The handlebar of a rehabilitation trainer is a loop made of two like steel halves, tube of 31.75 mm outside and 2 mm wall, whose ends butt together in the middle of the front bar. Something must join them there.

A patient may lean on the middle with 500 N downward. The front bar is 340 mm long between the centres of its side arms. Hands slide along it, so nothing may stand out where the palm lies, and the seam must not open. The service fitter has to part the two halves with a hand tool, since a sheet-metal shell slides off past them. 150 a year.

A plug inside the tubes keeps the grip smooth. The bore is 27.75 mm, so the joiner is turned to 27.45 mm: it slides in by hand and has little play. It reaches 30 mm into each half, about one tube diameter.

If the front bar is taken as simply supported, 500 N in its middle makes 500 × 340 / 4 = 42.5 Nm. The joiner's section at the seam, with a 12 mm bore, has 1.96 cm³, so it sees about 22 MPa. Aluminium 6061-T6 is ample, and turns fast from bar.

One M5 screw holds each half, 15 mm from the seam, through a hole in the tube on the inner side of the loop, away from the palm. There the screws also lie on the neutral axis of the downward load. The wall of 7.7 mm gives them a full length of thread. Chamfers of 1 mm lead the joiner into the tubes.

CAD program (FreeCAD, mm):

```python
"""Bar joiner. A screw holds each half on it, so that the bar comes apart and the arm shell can slide off.."""

import FreeCAD as App
import Part
from FreeCAD import Vector

SIDES = (-1, 1)
TUBE_WALL = 2
BAR_D = 31.75
JOINER_SCREW_X = 15


def half_section(*points):
    """The (radius, z) outline of a round piece."""
    corners = [Vector(x, 0, z) for x, z in points]
    return Part.Face(Part.makePolygon(corners + corners[:1]))


r = BAR_D / 2 - TUBE_WALL - 0.15
profile = half_section((6, -30), (r - 1, -30), (r, -29), (r, 29), (r - 1, 30), (6, 30))
joiner = profile.revolve(Vector(0, 0, 0), Vector(0, 0, 1), 360)
for s in SIDES:
    joiner = joiner.cut(Part.makeCylinder(5 / 2, r + 1, Vector(0, 0, s * JOINER_SCREW_X), Vector(1, 0, 0)))

result = joiner
Part.show(result)
```
